A removable cover is wanted for the service opening in the back of a stainless chamber. Positions are from the middle of the opening's lower edge, in mm.

- Opening: 620 wide up to a height of 100, then 490 wide up to 165.
- The wall is flat 1.2 mm sheet with eight M4 threads: (0 and ±319, -9), (±319, 109), (0 and ±254, 174).
- The nuts of two cable glands, 37 across corners, stand on the cover's side of the wall at (±290, 150).
- The bay behind the opening draws in room air by design, under a few pascals of suction. Small leaks do no harm.
- Slightly acidic mist may reach it.
- One technician takes it off for service.
- Yearly need: 30.

Only a few pascals act on this cover and leaks are harmless, so a flat sheet without folds or gasket will do. It is laser-cut from 1.2 mm 304, the same metal as the wall, so neither corrodes the other.

It follows the stepped opening with an 18 mm lap, 656 mm wide below and 526 mm above. The threads lie 9 mm outside the opening, which puts the 4.5 mm holes in the middle of the lap. A plain rectangle would cover the nuts of the two glands; the step passes them with about 8 mm to spare.

Corners are rounded to R5 for the hands, but that alone doesn't keep 1.2 mm sheet from cutting them, as the laser leaves its edges sharp. All edges, holes included, are therefore broken by about 0.3 mm on both faces after cutting. This is done by hand, which suits 30 covers a year, with abrasives kept for stainless steel: iron rubbed into the sheet would rust in the mist. The program draws the edges square. The cover weighs 1.2 kg, so one person can hold it while starting the screws.

CAD program (CadQuery, mm):

```python
"""Liner hatch: the cover of the opening in the chamber's back.

y is the height above the ground; the middle of the opening's lower edge, the brief's datum, is at (0, 1290).
"""

import cadquery as cq

LINER_T = 1.2
BACK_HATCH_W = (620, 490)
BACK_HATCH_Z = (1290, 1390, 1455)
BACK_HATCH_LAP = 18
CLEAR = {3: 3.4, 4: 4.5, 5: 5.5, 6: 6.6}


def mid(span):
    return (span[0] + span[1]) / 2


BACK_HATCH_NUTS = [(k * (w + BACK_HATCH_LAP) / 2, z + up * BACK_HATCH_LAP / 2)
                   for w, z, up, ks in zip((BACK_HATCH_W[0], *BACK_HATCH_W), BACK_HATCH_Z, (-1, 1, 1), ((-1, 0, 1), (-1, 1), (-1, 0, 1))) for k in ks]


def back_opening(lap=0):
    """The stepped opening in the liner's back, grown by lap all round, as a plate of the liner's thickness."""
    outline = cq.Workplane("XY")
    for w, top in zip(BACK_HATCH_W, BACK_HATCH_Z[1:]):
        ys = (BACK_HATCH_Z[0] - lap, top + lap)
        outline = outline.moveTo(0, mid(ys)).rect(w + 2 * lap, ys[1] - ys[0]).extrude(-LINER_T)
    return outline.edges("|Z").fillet(5)


# all edges, holes included, are broken by 0.3 by hand after cutting; they are drawn square
hatch = back_opening(BACK_HATCH_LAP).pushPoints(BACK_HATCH_NUTS).hole(CLEAR[4])

result = hatch
```
